Hold two 12 V batteries down in the electrics box of a mower that works on 50° banks.

Heights are from the box's floor, depths from the bulkhead's inner face, and widths from the machine's middle. The batteries stand end to end across the machine, each 181 wide, 77 deep and 167 mm high, with their front faces at depth 2. Their posts stand 12 mm high at depth 13.5 and must stay free for cables. Three of these, up to 9 mm thick, run to the rear level with the post tops, so the thicker ones pass 7.5 mm above the batteries; two of the three are live and not yet fused there. A rubber strip 342 x 30 mm and 3 mm thick goes on top, to be squeezed to 2.5.

M6 threads wait under the floor at depth 60, 197 mm to either side. Other units leave a width of 209 mm to either side, a depth of 88 mm, and 60 mm above the batteries.

Together the pair weighs 11.8 kg. Allow 3 g, or 350 N, upward, and 90 N to the rear on a bank. 600 a year.

The batteries must not lift, slide sideways or tip away from the bulkhead, and two bolts have to do it all. I fold a hat from 2 mm mild steel S235, laser cut and powder coated.

The legs are 363 mm apart inside for 362 mm of battery. The top lies 169.5 mm above the floor, so it squeezes the rubber to 2.5 mm just as the feet touch down. That preload stops rattling and adds friction under the batteries. The strip must be soft cellular rubber that gives its 0.5 mm under 350 N or less, which is 0.034 MPa. Solid rubber would ask for several kN and bend the feet first. A jolt upward first takes load off the floor, so it does not add to the preload.

The strap is 34 mm wide and centred at depth 60. Its front edge is at 43 mm, well behind the posts. But three of their cables cross over the strap, the thicker ones only 3 mm above its top at 171.5 mm. A live one that chafes through on the steel could short ahead of its fuse, so each needs an abrasion-resistant sleeve where it crosses, before the batteries are connected.

A lip along the rear of the top hangs 24 mm down, 0.5 mm behind the batteries, and keeps them against the bulkhead. It ends at depth 81.5.

Upward, each foot takes 175 N at 14.5 mm from leg to bolt. On a strip of 34 x 2 mm that is 112 MPa, under half the yield point. The feet end 207 mm from the middle, inside the 209 allowed.

The model, in CadQuery:

```python
"""Battery strap. A hat over both batteries, with a lip that keeps them against the bulkhead.

x runs to the rear from the bolts' line, which is at depth 60; y = 0 is the machine's middle and z = 0 the box's floor.
BATTERY_X and STRAP_X count from the machine's own zero, 376 mm in front of the bulkhead's inner face.
"""

import cadquery as cq

SIDES = (-1, 1)  # left, right
CLEAR = {4: 4.5, 5: 5.5, 6: 6.6, 8: 9, 10: 11, 12: 13.5}  # clearance holes
SKIN = 2
BATTERY, BATTERY_X = (77, 181, 167), 416.5  # 12 V 20 Ah block
STRAP_X, STRAP_W, STRAP_BOLT_Y = 436, 34, 197
PAD_SQUEEZED = 2.5

leg, high, foot, lip = BATTERY[1] + 0.5, BATTERY[2] + PAD_SQUEEZED, STRAP_BOLT_Y + 10, BATTERY_X + BATTERY[0] / 2 + 0.5 - STRAP_X

# the hat, with its bends' insides and then their outsides
hat = (
    cq.Workplane("YZ")
    .polyline([
        (-foot, 0), (-leg, 0), (-leg, high), (leg, high), (leg, 0), (foot, 0),
        (foot, SKIN), (leg + SKIN, SKIN), (leg + SKIN, high + SKIN),
        (-leg - SKIN, high + SKIN), (-leg - SKIN, SKIN), (-foot, SKIN),
    ])
    .close()
    .extrude(STRAP_W / 2, both=True)
    .edges("|X")
    .filter(lambda e: abs(e.Center().y) < foot - 1 and SKIN / 2 < e.Center().z < high + SKIN / 2)
    .fillet(SKIN)
    .edges("|X")
    .filter(lambda e: abs(e.Center().y) < foot - 1 and not SKIN / 2 < e.Center().z < high + SKIN / 2)
    .fillet(2 * SKIN)
)

# the lip behind the batteries
hook = (
    cq.Workplane("XZ")
    .polyline([
        (0, high), (lip, high), (lip, high - 24),
        (lip + SKIN, high - 24), (lip + SKIN, high + SKIN), (0, high + SKIN),
    ])
    .close()
    .extrude(leg - 12, both=True)
    .edges(cq.selectors.NearestToPointSelector((lip, 0, high)))
    .fillet(SKIN)
    .edges(cq.selectors.NearestToPointSelector((lip + SKIN, 0, high + SKIN)))
    .fillet(2 * SKIN)
)

bolts = (
    cq.Workplane("XY")
    .pushPoints([(0, side * STRAP_BOLT_Y) for side in SIDES])
    .circle(CLEAR[6] / 2)
    .extrude(SKIN)
)

result = hat.union(hook).cut(bolts)
```
